Each hip of a walking robot turns through a strain wave gear. A short shaft takes the belt pulley's rotation into the gear's wave generator.

Heights are from the inner face of the gear's mounting plate, positive toward the pulley.

- Ball bearings 8 × 16 × 5: one from 0 to 5, the other from -31.5 to -26.5. Their inner rings are pressed on.
- Wave generator from -24.5 to -18.5: bore 15, four M3 threads on a 21 circle, screwed from the pulley's side. It must run true.
- Pulley from 9 to 21, held by a clamping bushing for a 6 mm shaft.
- Speed up to 2,700 rpm, torque up to 0.3 N m; belt pull about 50 N, at height 15.
- The bearings' outer rings slide into their seats, each up to a lip on its outward side, at 5 and at -31.5. These lips and the gear's output ring are fixed endwise, so the shaft must not bind between them.
- Two shafts a year.

Everything on this shaft has to share one axis, so I turn it in one piece from 42CrMo4, grind the fitting diameters, and blacken it. It is 52.5 mm long.

The journals are 8.005 mm for a light press. Between the bearings the shaft is 9.6 mm, which gives each inner ring a shoulder. The lower shoulder stands 0.2 mm short of its bearing's nominal place, so the two bearings aren't forced apart.

The wave generator centres on a 14.97 mm pilot, 5 mm long, and is screwed to a flange 27 mm across and 3 mm thick with four 3.4 mm holes.

The pulley's end is 6 mm, as the bushing needs. It is the weakest section, but 50 N acting 8.5 mm away bends it to only 20 MPa. Every fitting diameter starts with a lead-in.

The part in FreeCAD (millimetres):

```python
"""Input shaft 17."""

import FreeCAD as App
import Part
from FreeCAD import Vector
from math import cos, radians, sin

CLEAR = {3: 3.4, 4: 4.5, 5: 5.5, 8: 9}
FIT = 0.03
LEAD_IN = 0.4
JOURNAL = 0.005
INPUT_BEARING = (8, 16, 5, 10.6)            # 688-2RS: bore, outside, width, over the inner ring
GEAR_17 = {"length": 26.5, "bore": 15, "hub_circle": 21}
WAVE_T = 6
WAVE_IN = 2
FLANGE_T = 3
SHAFT_D = 6
PULLEY_Z = 9
PULLEY_W = 12


def circle(d, count, start=0):
    """Places on a bolt circle."""
    return [(d / 2 * cos(a), d / 2 * sin(a)) for a in (radians(start + 360 * k / count) for k in range(count))]


def turned(profile):
    """Revolves (diameter, z) points about z."""
    points = [Vector(d / 2, 0, z) for d, z in profile]
    face = Part.Face(Part.makePolygon(points + points[:1]))
    return face.revolve(Vector(0, 0, 0), Vector(0, 0, 1), 360)


def holes(shape, spots, d, z0, z1):
    return shape.cut([Part.makeCylinder(d / 2, z1 - z0, Vector(x, y, z0)) for x, y in spots])


def spindle(profile):
    """A solid of revolution from its outside, given as (diameter, z) from end to end."""
    return turned([(0, profile[0][1]), *profile, (0, profile[-1][1])])


def wave_top(gear):
    return WAVE_IN + WAVE_T - gear["length"]


def shaft_profile(gear):
    """The gear's end and the pulley's end, each toward the flange."""
    length = gear["length"]
    journal, width, shoulder = INPUT_BEARING[0] + JOURNAL, INPUT_BEARING[2], INPUT_BEARING[0] + 1.6
    end, top, tip = -length - width, wave_top(gear), PULLEY_Z + PULLEY_W
    pilot, flange = gear["bore"] - FIT, gear["hub_circle"] + 6
    cam = top - WAVE_T + 1
    gear_end = [
        (journal - 2 * LEAD_IN, end),
        (journal, end + LEAD_IN),
        (journal, 0.2 - length),
        (shoulder, 0.2 - length),
        (shoulder, cam),
        (pilot - 2 * LEAD_IN, cam),
        (pilot, cam + LEAD_IN),
        (pilot, top),
        (flange, top),
    ]
    pulley_end = [
        (SHAFT_D - 2 * LEAD_IN, tip),
        (SHAFT_D, tip - LEAD_IN),
        (SHAFT_D, width + 1.5),
        (journal, width + 0.5),
        (journal, 0),
        (shoulder, 0),
        (shoulder, top + FLANGE_T),
        (flange, top + FLANGE_T),
    ]
    return gear_end, pulley_end


gear = GEAR_17

gear_end, pulley_end = shaft_profile(gear)
shaft = spindle(gear_end + pulley_end[::-1])
shaft = holes(shaft, circle(gear["hub_circle"], 4, 45), CLEAR[3], wave_top(gear), wave_top(gear) + FLANGE_T)

result = shaft
Part.show(result)
```
